Two cross members tie the lower side rails of an outdoor vehicle's body together and hold its battery down; two are needed a year. Each fits between rails whose facing sides are 460 mm apart, and one M5 bolt comes through each rail on the member's centre line, reaching 11 mm past the rail's face. Measured from mid-length, a floor sheet is screwed on from below and two battery straps from above, all with M4 screws 70 mm to either side; the straps' feet lie 20 mm above the sheet, and the team will add other equipment later at places not yet known. A 3 g bump puts 34 N on each member, shared between the two strap positions. There is 13 mm of room to either side of the centre line.

Equipment will be added at unknown places, so a slot along every face is worth more than drilled holes. I take 20 × 20 mm slotted profile in 6063-T6, which also gives the 20 mm between floor and strap feet. It is sawn to 460 mm.

The load hardly matters. Two forces of 17 N, each 160 mm from a rail, bend it with 2.7 N m. With about 7,200 mm⁴ that is 4 MPa.

The profile's 4.2 mm core is tapped M5 for 15 mm at both ends. The bolts reach 11 mm in, more than twice their diameter, and cannot bottom. One bolt an end would let the member turn, but the two floor screws 140 mm apart prevent that. No cross holes are drilled: the M4 screws go into slot nuts, so the 70 mm positions are set at assembly and can be changed.

The part in OpenSCAD (millimetres):

```openscad
// Bearer, drawn standing on end: its length runs along z, with the origin at mid-length on the centre line. It lies level in the vehicle.

$fn = 96;
eps = 0.01;

PROFILE = 20;
SLOT = 6.2;
SLOT_LIP = 1.6;
SLOT_FLOOR = 4;
PROFILE_CORE = 4.2;
BODY_W = 500;
BEARER_L = BODY_W - 2 * PROFILE;
CORE_THREAD = 15;


module slot() {
    face = PROFILE / 2;
    half = [
        [face + 1, SLOT / 2],
        [face - SLOT_LIP, SLOT / 2],
        [face - SLOT_LIP, 5.5],
        [6.6, 5.5],
        [SLOT_FLOOR, 2.9]
    ];
    polygon(concat(half, [for (i = [len(half) - 1 : -1 : 0]) [half[i][0], -half[i][1]]]));
}


module profile_section() {
    difference() {
        offset(r = 1.5) square(PROFILE - 2 * 1.5, center = true);
        for (a = [0 : 90 : 270]) rotate(a) slot();
        circle(d = PROFILE_CORE);
    }
}


module profile(length) {
    difference() {
        linear_extrude(height = length, center = true) profile_section();
        for (end = [0, 1])
            mirror([0, 0, end])
                translate([0, 0, length / 2 - CORE_THREAD])
                    cylinder(d = 5, h = CORE_THREAD + eps);
    }
}


profile(BEARER_L);
```
